Needed: the top cover of a ball transfer unit, 100,000 a year. It keeps the load ball in when units are shipped upside down, and it closes the housing against grit. Heights are from the flange it stands on.

- Load ball: 38.1 mm, centre at 24.15 mm. It must turn freely, and at least 9 mm of it must stand above the cover.
- Inside, a 62.2 mm diameter skirt rises to 15.6 mm and centres the cover.
- A ball retainer's rim, 61 mm across with its upper edge at 22.6 mm, must be held down and centred.
- A felt ring, 37.3 mm bore, 45.5 mm outside, 4 mm thick, lies at 27.2 mm and wants 10 to 25 per cent squeeze on average.
- The cover's edge sits in a 76 mm bore. A lip with a 71 mm opening and a 1 mm inside bend is curled down over it.
- Plate edges knock it; the shop is sometimes damp.

The opening has two jobs that pull against each other. At 36.8 mm it is 1.3 mm smaller than the ball, so an upturned ball drops 1.6 mm and stops. With the ball seated, 0.48 mm stays free all round. It is pierced after the draw so that forming can't stretch it.

The cover is a zinc-plated pressing in 1.5 mm DC01. The top is at 32.2 mm, which leaves 11 mm of ball standing proud. The flat underside at 30.7 mm squeezes the felt by 0.5 mm, and by more where the shoulder curves down.

The shoulder has a 14 mm outside radius. It draws easily, gives plate corners nothing square to catch, and its inner face bears on the retainer's rim.

The wall is 65.9 mm across at the foot and opens downward by half a degree, leaving 0.2 to 0.35 mm a side over the skirt. The flange is 75.4 mm across, for 0.3 mm a side in the bore, with its upper edge chamfered 0.7 mm to clear the lip's bend.

CAD program (CadQuery, mm):

```python
"""Cover."""

from math import cos, radians, tan
import cadquery as cq

CUP_T = 2
LEDGE_Z = 13.5  # underside of the flange that the cover stands on; like COVER_TOP_Z, from the unit's mounting face
RIM_D = 80
RIM_R = 3
FLANGE_PLAY = 0.3  # a side
FLANGE_D = RIM_D - 2 * (CUP_T + FLANGE_PLAY)
FLANGE_CHAMFER = RIM_R - CUP_T - FLANGE_PLAY
RACE_T = 2
FOOT_R = 2.5  # inside radius of the foot bend
COVER_T = 1.5
COVER_D = 65.9
COVER_TOP_Z = 47.7
COVER_DRAFT = 0.5
SHOULDER_R = 14
OPENING_D = 36.8
COVER_Z = LEDGE_Z + RACE_T


def cover_section():
    """Top, shoulder, wall and foot, from the opening to the flange's edge."""
    top, wall = COVER_TOP_Z - COVER_Z - COVER_T, COVER_D / 2 - COVER_T
    draft = radians(COVER_DRAFT)
    outer_wall = wall + COVER_T / cos(draft)
    outer_top = top + COVER_T

    inner_shoulder = (wall - top * tan(draft), top)
    inner_foot = (wall, 0)
    outer_foot = (outer_wall - COVER_T * tan(draft), COVER_T)
    outer_shoulder = (outer_wall - outer_top * tan(draft), outer_top)

    points = [
        (OPENING_D / 2, top),
        inner_shoulder,
        inner_foot,
        (FLANGE_D / 2, 0),
        (FLANGE_D / 2, COVER_T - FLANGE_CHAMFER),
        (FLANGE_D / 2 - FLANGE_CHAMFER, COVER_T),
        outer_foot,
        outer_shoulder,
        (OPENING_D / 2, outer_top),
    ]
    section = cq.Sketch().polygon(points + points[:1])
    for (x, y), radius in [
        (inner_shoulder, SHOULDER_R - COVER_T),
        (inner_foot, FOOT_R + COVER_T),
        (outer_foot, FOOT_R),
        (outer_shoulder, SHOULDER_R),
    ]:
        corner = cq.selectors.NearestToPointSelector((x, y, 0))
        section = section.reset().vertices(corner).fillet(radius)
    return section.reset()


result = cq.Workplane("XZ").placeSketch(cover_section()).revolve(360, (0, 0, 0), (0, 1, 0))
```
